The lift screw of a wafer robot is held axially at its foot by two 12 x 28 x 8 mm angular-contact bearings in a block. Something must keep their outer rings down in the bore.

Datum: the screw's axis and the top face of the upper bearing.

- That face stands 0.3 mm above the block.
- The block has four M3 threads on a 35 mm circle.
- The turning screw is 16 mm in diameter and passes through.
- Upward thrust reaches 980 N when the lift accelerates downwards.
- Free room: 25 mm from the axis, and 10 mm above the datum face, screw heads included.
- Clean, dry, greased bearings; 150 a year.

The cap must press on the outer rings and touch nothing that turns. A plain ring does this: 42 mm outside, 24 mm bore, 4 mm thick. It overlaps the 28 mm bearing by 2 mm all round and clears the screw by 4 mm.

Because the bearing stands 0.3 mm proud, the ring's flat underside meets it before the block. The screws' pull therefore goes into the bearings. No step has to be turned for that.

Four 3.4 mm holes take M3 screws, each with 245 N of the 980 N thrust. Tightened to 0.5 N m, each pulls with about 830 N, so the four hold the rings down with 3.3 kN, well over the thrust. After chamfers the contact is about 107 mm², or 31 N/mm², which 6061-T6 bears easily. The screws stand some 4.5 mm outside the contact, so their pull also bends the ring, to about 190 N/mm² between them, against a yield of 276 N/mm². Twice the torque could bend it for good, so 0.5 N m is the limit. With 3 mm heads the height is 7 mm of the 10 allowed.

It is turned and parted from bar, then drilled.

CAD program (CadQuery, mm):

```python
"""Bearing cap."""

import cadquery as cq

CLEAR = {2: 2.4, 2.5: 2.9, 3: 3.4, 4: 4.5, 5: 5.5, 6: 6.6}
LEAD_IN = 0.4
CAP_D, CAP_T = 42, 4

result = (
    cq.Workplane("XY")
    .circle(CAP_D / 2)
    .circle(24 / 2)
    .extrude(CAP_T)
    .edges("%CIRCLE")
    .chamfer(LEAD_IN)
    .faces(">Z")
    .workplane(origin=(0, 0, CAP_T))
    .polarArray(35 / 2, 45, 360, 4)
    .hole(CLEAR[3])
)
```
